An 8 mm aluminium tube crosses a small blimp's gondola and carries a thruster at each end; this piece holds it to the 4 mm plywood deck, and two are needed a year. From the deck's top face at the block's centre, the tube's axis runs across the deck 8 mm up and has a vertical hole at its middle for an M2.5 × 20 bolt, while the deck offers an oblong opening of 20.3 × 9.3 mm, long way across, and four screw holes at 11 mm fore and aft and 22 mm to each side, for 2.9 × 13 mm screws from below. A control board begins 21 mm behind the centre and a battery 20 mm ahead of it, the deck's edges are 31 mm to each side, and a knock may lift a thruster's guard with 10 N, 228 mm out from the centre, or a wall push it inward with 10 N.

The knock is small but its lever is long, so the tube needs support at two places well apart. Two eyes, 44 mm between centres and 10 mm wide, fit just inside the deck's edges. The nearer pair of screws then takes 10 × 250 / 44 = 57 N, about 28 N each.

Both eyes are in one piece, so they can be drilled through in line to 8.1 mm and the tube slides in without binding. A 2.5 mm bridge joins them. At the middle the tube lies in an open cradle 6 mm high, where its bolt hole can be seen and lined up.

The bolt passes through tube, cradle and an oblong spigot of 20 × 9 × 3.6 mm, and keeps the tube from sliding when a wall pushes it inward. Its nut bears on the spigot, so it clamps the tube to the block and does not depend on the wood. The spigot also sets the tube square across the deck.

The screw bosses are 12 mm high and reach 16 mm fore and aft, clear of board and battery. PA12 printing suits two a year.

The part in CadQuery (millimetres):

```python
"""Beam block. Both eyes for the beam in one print; between them the beam lies in an open cradle, where its bolt hole is in view."""

import cadquery as cq

SPIGOT_L = 20
SPIGOT_W = 9
SPIGOT_H = 3.6
BOSS_H = 12
PILOT = 2.3
PILOT_DEPTH = 10.5
BEAM_L = 200
BEAM_D = 8
BEAM_H = 8
BEAM_PLAY = 0.1
BLOCK_Y = 22
BLOCK_W = 10
BLOCK_SCREW_X = 11
BEAM_SLEEVE = 12.4
BRIDGE_T = 2.5
CRADLE_H = 6
LEAD_IN = 0.4
UNDERSIZE = 0.06  # small holes in nylon are drawn as printed, and then cleared with a drill
CLEAR_M25 = 2.9
SIDES = (-1, 1)  # starboard, port
UP = (True, True, False)


def deck_spigot():
    return (
        cq.Workplane("XY")
        .slot2D(SPIGOT_L, SPIGOT_W, 90)
        .extrude(-SPIGOT_H)
        .faces("<Z")
        .edges()
        .chamfer(LEAD_IN)
    )


def round_edges(part, radius):
    return part.edges("%CIRCLE").filter(lambda e: abs(e.radius() - radius) < 1e-3)


spigot = deck_spigot()
bosses = (
    cq.Workplane("XY")
    .pushPoints([(0, side * BLOCK_Y) for side in SIDES])
    .slot2D(2 * BLOCK_SCREW_X + BLOCK_W, BLOCK_W)
    .extrude(BOSS_H)
)
block = (
    cq.Workplane("XY")
    .box(BLOCK_W, 2 * BLOCK_Y, BRIDGE_T, centered=UP)
    .union(cq.Workplane("XY").box(BLOCK_W, BLOCK_W, CRADLE_H, centered=UP))
    .union(spigot)
    .union(bosses)
)
for side in SIDES:
    sleeve = (
        cq.Workplane("XZ", origin=(0, side * BLOCK_Y, BEAM_H))
        .circle(BEAM_SLEEVE / 2)
        .extrude(BLOCK_W / 2, both=True)
    )
    block = block.union(sleeve)

beam = (
    cq.Workplane("XZ", origin=(0, 0, BEAM_H))
    .circle((BEAM_D + BEAM_PLAY) / 2)
    .extrude(BEAM_L / 2, both=True)
)
block = block.cut(beam)
block = round_edges(block, (BEAM_D + BEAM_PLAY) / 2).chamfer(LEAD_IN)

bolt_hole = cq.Workplane("XY").circle((CLEAR_M25 - UNDERSIZE) / 2).extrude(BEAM_H, both=True)
pilots = (
    cq.Workplane("XY")
    .rarray(2 * BLOCK_SCREW_X, 2 * BLOCK_Y, 2, 2)
    .circle(PILOT / 2)
    .extrude(PILOT_DEPTH)
)
block = block.cut(bolt_hole).cut(pilots)

result = block
```
